This is the face and body that a child sees on a walking toy robot: head, ears, arms, hands and two short legs, in colour. It also closes the front of the frame. Heights are from the table and x from the centre line.

- It stands on a base at z = 3, and the frame behind it begins 3 mm behind its face.
- Two uprights, 3 thick, at x = ±12.9 send tenons 10.7 high through it at z = 45.5, and toes from z = 3 to 13.5.
- A level plate, 3 thick, sends a 10.7 wide tenon through at z = 81.
- Each of these three tenons ends 0.2 mm short of the face and takes a screw with a 4.2 mm head from the front.
- It should hide a motor that reaches from z = 11.2 to 82.7.
- Moving legs outside x = ±32 keep behind it above z = 30.
- A hand leans on the head with 50 N.
- Total height at most 115 mm. 20,000 a year.

A flat figure in 3 mm plywood fills the space ahead of the frame. It is printed in the sheet and then laser-cut, so the outline follows the picture.

The top is at 100 mm, which puts the motor's nose behind the face. An 11 mm gap between the short legs, open up to the hip at z = 31.5, would leave the lowest 20 mm of the motor in view. An apron therefore closes it from z = 10 up, and so ends 1.2 mm below the motor. On the apron the gap is only printed, in a dark colour, so the figure keeps its two legs. The tenons become part of the drawing: one is the mouth and two sit on the chest. Their slots are 3.3 mm wide, so a 4.2 mm screw head still laps over both edges and clamps the plate. The toe slots are open at the bottom and split each short leg into strips of 5.75 and 5.45 mm.

Those strips carry the hand: 50 N over 67 mm² is 0.75 MPa. The neck, 25 × 3 mm, sees 0.67 MPa.

The hands reach x = ±32.3, which is allowed because the legs pass behind them. Each hand joins both its arm and the hip, so it does not hang on one thin wrist.

The part in OpenSCAD (millimetres):

```openscad
// Front plate, drawn lying on its back: Y is the height above the table, and the face is at Z = 3.

$fn = 96;

PLY = 3;
PLAY = 0.3;  // a mortise over its tenon
MORTISE = 11;
HEIGHT = 100;
HEAD_W = 35.5;
CHIN_Z = 72;
HEAD_R = 0.7;
EAR_R = 7.5;
EAR_SPAN = 47.5;
EAR_Z = 89;
NECK_W = 25;
TORSO_W = 45;
HIP_Z = 31.5;
SHOULDER_Z = 68;
ARM_SPAN = 60.5;
WRIST_Z = 41.5;
HAND_R = 5;
HAND_Z = 37.2;
CLAW_W = 1.7;
HAND_LAP = 0.2;  // each hand grows into the hip
// the opening above it is wide enough for the beam
NOOK = 3.8;
NOOK_X = 23.1;
NOOK_Z = 40.2;
NOOK_R = 1.1;
HAND_X = TORSO_W / 2 - HAND_LAP + HAND_R;
SHORT_LEG_W = 14.5;
SHORT_LEG_GAP = 11;
SHORT_LEG_X = (SHORT_LEG_GAP + SHORT_LEG_W) / 2;
KNEE_W = 17.5;
KNEE_H = 5.5;
KNEE_Z = 19.5;
APRON_Z = 10;  // the apron between the short legs reaches down past the motor's end
CHEST_Z = 45.5;
MOUTH_Z = 81;
UPRIGHT_IN = 11.4;
UPRIGHT_X = UPRIGHT_IN + PLY / 2;
TOE_H = 10.5;
SIDES = [-1, 1];
eps = 0.01;

// A rectangle centred on X, standing on Y = 0
module above(w, h) {
    translate([-w / 2, 0]) square([w, h]);
}

// A rectangle centred on X, hanging from Y = 0
module below(w, h) {
    translate([-w / 2, -h]) square([w, h]);
}

module head() {
    hull() {
        translate([0, CHIN_Z]) above(HEAD_W, HEIGHT - CHIN_Z - HEAD_R);
        for (side = SIDES)
            translate([side * (HEAD_W / 2 - HEAD_R), HEIGHT - HEAD_R]) circle(HEAD_R);
    }
}

module body() {
    head();
    translate([0, SHOULDER_Z]) {
        above(NECK_W, CHIN_Z - SHOULDER_Z);
        below(TORSO_W, SHOULDER_Z - HIP_Z);
        below(ARM_SPAN, SHOULDER_Z - WRIST_Z);
    }
    // hides the motor's lower end
    translate([0, APRON_Z]) above(SHORT_LEG_GAP, HIP_Z - APRON_Z);
    for (side = SIDES)
        translate([side * (EAR_SPAN / 2 - EAR_R), EAR_Z]) circle(EAR_R);
}

module nook() {
    offset(r = NOOK_R) square(NOOK - 2 * NOOK_R, center = true);
}

module hand() {
    difference() {
        circle(HAND_R);
        below(CLAW_W, HAND_R + eps);
    }
}

module knee() {
    hull()
        for (side = SIDES)
            translate([side * (KNEE_W - KNEE_H) / 2, 0]) circle(d = KNEE_H);
}

module figure() {
    difference() {
        union() {
            // the hands grow back into the nooks
            difference() {
                body();
                for (side = SIDES)
                    translate([side * NOOK_X, NOOK_Z]) nook();
            }
            for (side = SIDES) {
                translate([side * HAND_X, HAND_Z]) hand();
                translate([side * SHORT_LEG_X, PLY]) above(SHORT_LEG_W, HIP_Z - PLY);
                translate([side * SHORT_LEG_X, KNEE_Z]) knee();
            }
        }
        for (side = SIDES) {
            translate([side * UPRIGHT_X, PLY - eps]) above(PLY + PLAY, TOE_H + PLAY / 2 + eps);
            translate([side * UPRIGHT_X, CHEST_Z]) square([PLY + PLAY, MORTISE], center = true);
        }
        translate([0, MOUTH_Z]) square([MORTISE, PLY + PLAY], center = true);
    }
}

linear_extrude(PLY) figure();
```
